Please design the half-shell that, with a second one, forms the upright vacuum column of an ion pump. Measure from the column's axis and mid-height; x points to the side pocket.

- The halves meet edge to edge at x = 0 and are welded there.
- The floor plate is 105.8 x 137.8 mm with 3 mm corners. It enters the lower end by 1 mm, up to z = -122.5.
- The top plate lies on the upper end at z = 123.5.
- A pocket, 51 wide and 233 high inside, opens through the x side, centred. It is welded round its mouth.
- Two tabs, 20 wide, are tacked to the inner face at x = 53, above and below the mouth, out to z = ±119.9.
- Four bosses, 10 mm across, are welded to the outer front and back faces at x = 47, z = ±110.5.
- Magnet frames start at x = 57, and face plates at y = ±82.

Inside is ultra-high vacuum, outside 1 bar, and the pump is baked at up to 300 °C. We need 600 a year.

The wall must hold 1 bar without bulging, weld leak-tight and give off little gas. I choose 304L sheet, laser cut and bent to a U, which needs no dies at 600 a year.

The sheet is 3 mm thick. For a closed column without mouths, the corner moment is 0.1 × (109³ + 141³) / (12 × 250) = 137 N·mm per mm, so the stress is 6 × 137 / 9 = 91 MPa. Hot 304L yields near 115 MPa. The mouth changes that sum, so the welded body needs a pressure test.

The outside comes to x = 56, which leaves 1 mm to the magnet frames. The U is 144 mm across and 247 mm long. Its inner bend radius of 3 mm matches the floor's corners, with 0.1 mm of play for the weld.

The mouth is cut to the pocket's inside, 233 × 51 mm, so the seam can be welded from the vacuum side. That leaves 7 mm of wall above and below, enough for the tabs' 3.4 mm of overlap.

The part in CadQuery (millimetres):

```python
"""Wall."""

import cadquery as cq

HEIGHT = 255
BODY_W, BODY_D, WALL_T, PLATE_T = 112, 144, 3, 4
WALL_H = HEIGHT - 2 * PLATE_T
MOUTH_H = 233
MOUTH_W = 51
MOUTH_R = 1.5


def channel(length, width, depth, t, r):
    """A sheet bent to a U: its back on z = 0, its length along x."""
    outer = (
        cq.Workplane("XY")
        .box(length, width, depth, centered=(True, True, False))
        .edges("|X and <Z")
        .fillet(r + t)
    )
    inner = (
        cq.Workplane("XY", origin=(0, 0, t))
        .box(length, width - 2 * t, depth - t, centered=(True, True, False))
        .edges("|X and <Z")
        .fillet(r)
    )
    return outer.cut(inner)


mouth = (
    cq.Workplane("XY")
    .rect(MOUTH_H, MOUTH_W)
    .extrude(WALL_T)
    .edges("|Z")
    .fillet(MOUTH_R)
)

result = channel(WALL_H, BODY_D, BODY_W / 2, WALL_T, WALL_T).cut(mouth)
```
